- Job: guides the free end of a ball screw and takes the blow when the carriage overruns.
- Datum: x from the face towards the carriage, y from the screw's centre line, z from the module's base.
- Bearing: 26 mm outside, 8 mm wide, axis z 35. The screw grows as it warms.
- Module body: seats at z 17, shoulders 91 mm apart, M5 threads at x 6, y ±40.
- Two bumpers on M4 studs, 6 mm long, at y ±27, z 53. A crash gives 3.5 kN in all, along x.
- A driver must reach the nut's four screws through this part, on a 38 mm circle round the axis.
- A 2.5 mm sensor lead comes along the floor below and must reach y -20, z 24 by x 23.
- Cover: underside z 66 within y ±33, z 61.5 beyond y ±39. End plate at x 23.
- 600 a year, indoor workshop.

The crash sizes this part. 3.5 kN acts 36 mm above the seats and tips the housing about its rear edge. At 22 mm thick, with the screws 6 mm behind the front face, the heel lies 16 mm behind them, so each M5 takes 3.5 x 36 / 16 / 2 = 3.9 kN. C45, milled and blackened, holds the bumper threads.

The 26 mm bore runs straight through, with no lip, so the bearing can slide as the screw grows. Bore and seating face are cut in one holding. The feet fit between the body's shoulders with 0.1 mm of play, which places the housing sideways without dowels.

Three 6 mm holes let a driver reach the nut's screws. A 14 x 9 mm notch in the underside serves the fourth, and the sensor lead rises through it too. The tower narrows to 62 mm and ends at z 60, below the cover.

CAD program (OpenSCAD, mm):

```openscad
// Floating housing.

$fn = 96;
eps = 0.01;

LEAD_IN = 0.5;  // chamfer on bores and spigots
FIT_PLAY = 0.1;  // across a piece that sits between two shoulders
INNER_R = 4.5;  // inside corners of milled outlines
PITCH = 0.7;  // M4
CLEARANCE = 5.5;  // M5

screw_circle = 38;
floating_d = 26;
seat = 17;
shoulder = 45.5;
axis = 35;
tower = 31;
tower_top = 60;
foot = 12;
foot_y = 40;
foot_screw = 16;
notch = [-23.5, -9.5, 9];  // from, to, height
bumper_y = 27;
bumper_z = 53;
bumper_bolt = 4;
bumper_thread = 7.5;
housing = 22;

FLOATING_SCREW = housing - foot_screw;  // the floating housing's screws, behind its bumpers' face
DRIVER_HOLE = 6;  // in the floating housing, in line with the ball nut's screws

// A hole along x that opens at the face x = 0.
module bore(d, depth) {
    translate([-eps, 0, 0])
        rotate([0, 90, 0])
            cylinder(d = d, h = depth + eps);
}

module tapped(size, pitch, depth) {
    bore(size, depth);
    bore(size - pitch, depth + 2 * pitch);
}

function unit(v) = v / norm(v);

// The arc of radius r in the square corner c between the points a and b.
function corner_arc(a, c, b, r, steps = $fn / 4) =
    let (u = unit(a - c), v = unit(b - c), middle = c + r * (u + v))
    [for (i = [0:steps]) middle - r * (v * cos(90 * i / steps) + u * sin(90 * i / steps))];

// An outline through corners [a, b, radius].
module outline(corners) {
    n = len(corners);
    xy = [for (c = corners) [c[0], c[1]]];
    polygon([
        for (i = [0:n - 1])
            each corner_arc(xy[(i + n - 1) % n], xy[i], xy[(i + 1) % n], corners[i][2])
    ]);
}

// A symmetric outline from its right half, which runs from the bottom to the top.
function both_sides(half) = concat(
    half,
    [for (i = [len(half) - 1:-1:0]) [-half[i][0], half[i][1], half[i][2]]]
);

// A tower on two feet that fit between the body's shoulders, notched where cables pass.
module housing_outline() {
    half = shoulder - FIT_PLAY / 2;
    top = seat + foot;
    outline(concat(
        both_sides([
            [half, seat, 0.5],
            [half, top, 1],
            [tower, top, INNER_R],
            [tower, tower_top, 2]
        ]),
        [
            [notch[0], seat, 1],
            [notch[0], seat + notch[2], INNER_R],
            [notch[1], seat + notch[2], INNER_R],
            [notch[1], seat, 1]
        ]
    ));
}

module seat_bore() {
    translate([0, 0, axis]) {
        bore(floating_d, housing + eps);
        translate([-eps, 0, 0])
            rotate([0, 90, 0])
                cylinder(r1 = floating_d / 2 + LEAD_IN + eps, r2 = floating_d / 2, h = LEAD_IN + eps);
    }
}

module driver_holes() {
    a = screw_circle / sqrt(2) / 2;
    for (p = [[-a, a], [a, -a], [a, a]])  // the notch serves the fourth screw
        translate([0, p[0], axis + p[1]])
            bore(DRIVER_HOLE, housing + eps);
}

module bumper_holes() {
    for (y = [-bumper_y, bumper_y])
        translate([0, y, bumper_z])
            tapped(bumper_bolt, PITCH, bumper_thread);
}

module foot_holes() {
    for (y = [-foot_y, foot_y])
        translate([FLOATING_SCREW, y, seat - eps])
            cylinder(d = CLEARANCE, h = foot + 2 * eps);
}

difference() {
    rotate([90, 0, 90])
        linear_extrude(housing)
            housing_outline();
    seat_bore();
    driver_holes();
    bumper_holes();
    foot_holes();
}
```
